- Lets air into a diesel tank as the engine draws fuel, and out again as the tank warms or is filled.
- The tank forms the base of an outdoor generator set. The pipe stands inside the canopy, where dust and spray can reach it.
- It stands in a steel boss on the tank's top: bore 12.1, rim 20 above the top plate. The bore runs on through the 3 mm plate.
- The filler's rim is 230 above the same plate, and people fill to the brim. Fuel must not run out of the vent then.
- The filler, 88 across its cap, stands 120 along the set from the boss and 40 nearer the set's middle.
- The tank holds about 765 L and is 205 deep inside.
- Fuel use is 79 L/h. The lorry's bumps reach 2 g.
- 400 sets a year, one pipe each.

Two things shape this pipe: nothing may fall in, and a brim-full tank may not drain out. So it is a swan's neck, bent from 12 x 1.5 steel tube that fits the boss and welds to it.

It rises 327 mm above the tank's top to its centreline. The lowest point of the bore at the crest is then about 92 mm above the filler's rim, so an overfilled tank spills at the filler, where it is seen. The mouth points down and is itself 37 mm above that rim.

That holds only while the filler is open. With the cap screwed tight, a brim-full tank that warms pushes fuel out of the vent: 765 L of diesel swell by about 0.6 L per kelvin, and the pipe has room for only 6 mL between the rim's level and its crest. As drawn, the pipe misses this need, and a higher crest would not help. The tank must keep 5% of air, and a plate that asks for it won't stop people who fill to the brim. So the filler needs a float valve before sets are made: its designer is asked for one that shuts when the fuel is 10 mm below the underside of the tank's top, which is 243 mm below the rim. That keeps 37 L of air, room for the fuel to warm by about 60 K, and a neck filled to the brim above the valve adds only 0.8 L if it seeps through. The pipe opens at the top of this air, so air leaves as the fuel swells, and no fuel. Without the valve, whoever fills to the brim will find fuel under the vent.

The 9 mm bore has 0.64 cm². At 79 L/h, or 22 cm³/s, the air moves at only 0.35 m/s.

Both bends have a radius of 25 mm, about twice the tube's diameter. With the legs 80 mm apart, 30 mm of straight tube is left between the bends for the bender's clamp. The foot ends flush with the underside of the tank's top, so no pocket of air is trapped below it.

The model, in CadQuery:

```python
"""Vent pipe; z = 0 is its foot, on the underside of the tank's 3 mm top, and -y points to the set's middle."""

import cadquery as cq

FUEL_PIPE = (12, 1.5)
VENT_PATH, VENT_BEND = [(0, 0), (0, 330), (-80, 330), (-80, 270)], 25  # (y, z)

d, wall = FUEL_PIPE
start, (_, top), (far, _), end = VENT_PATH

path = (
    cq.Workplane("YZ")
    .moveTo(*start)
    .lineTo(0, top - VENT_BEND)
    .tangentArcPoint((-VENT_BEND, top), relative=False)
    .lineTo(far + VENT_BEND, top)
    .tangentArcPoint((far, top - VENT_BEND), relative=False)
    .lineTo(*end)
)

vent = cq.Workplane("XY").circle(d / 2).circle(d / 2 - wall).sweep(path)

result = vent
```
